Thin, oily sheet-metal shells, 440 to 630 mm in diameter, are lifted by steel claws that must neither slip nor mark them. Each claw touches the shell through soft pads on a straight bar, 20 mm square with corners rounded to 4 mm and 540 mm long between two ribs; two pads share a bar. The shell lies parallel to the bar and tries to slide across it. One pad takes up to 450 N at each grip, and its front should stand 8 mm from the bar's face. Pads wear and are replaced on site, so they have to be cheap and quick to locate. There's no budget for a mould. The need is 96 a year plus spares.

Oil rules out natural rubber, so the pad is NBR. Its section is the same all along, so it can be cut from channel extruded by the metre, which takes a simple die but no mould.

The channel wraps the bar: 20 mm inside, with 3 mm legs that reach 14 mm down the sides. The legs locate a new pad and take the sideways pull, so the adhesive isn't alone in holding it. Small bevels inside back the bar's round corners.

Four grooves, 1.5 mm wide and deep, run along the 8 mm thick front. That is across the direction of slip, so oil has somewhere to go. At 450 N on 240 x 14 mm of land, the pressure is 0.13 MPa if the whole front bears. Two pads of 240 mm leave 30 mm between them and 15 mm at each rib's weld.

The part in build123d (millimetres):

```python
"""Claw pad."""

from build123d import *

BAR = 20
PAD_T = 8
PAD_L = 240
PAD_LEG, PAD_WALL, PAD_GROOVE, PAD_GROOVES = 14, 3, 1.5, (-6, -2, 2, 6)  # the pads wrap their bars, and grooves drain the sheet's oil


def outline(points, plane=Plane.XY):
    with BuildSketch(plane) as sketch:
        Polygon(*points, align=None)
    face = sketch.sketch.face()
    return face if face.normal_at().dot(plane.z_dir) > 0 else -face


def pad_section():
    """A ribbed channel whose floor, y = 0, lies on the bar; its fillets back the bar's round corners."""
    inner, outer, corner = BAR / 2, BAR / 2 + PAD_WALL, 2.3
    ribs = [(x + u * PAD_GROOVE / 2, PAD_T - v * PAD_GROOVE) for x in PAD_GROOVES if x > 0 for u, v in ((-1, 0), (-1, 1), (1, 1), (1, 0))]
    half = [*ribs, (inner, PAD_T), (outer, PAD_T - PAD_WALL), (outer, -PAD_LEG), (inner, -PAD_LEG), (inner, -corner), (inner - corner, 0)]
    return half + [(-x, y) for x, y in half[::-1]]


with BuildPart() as pad:
    extrude(outline(pad_section()), PAD_L / 2, both=True)

result = pad.part
```
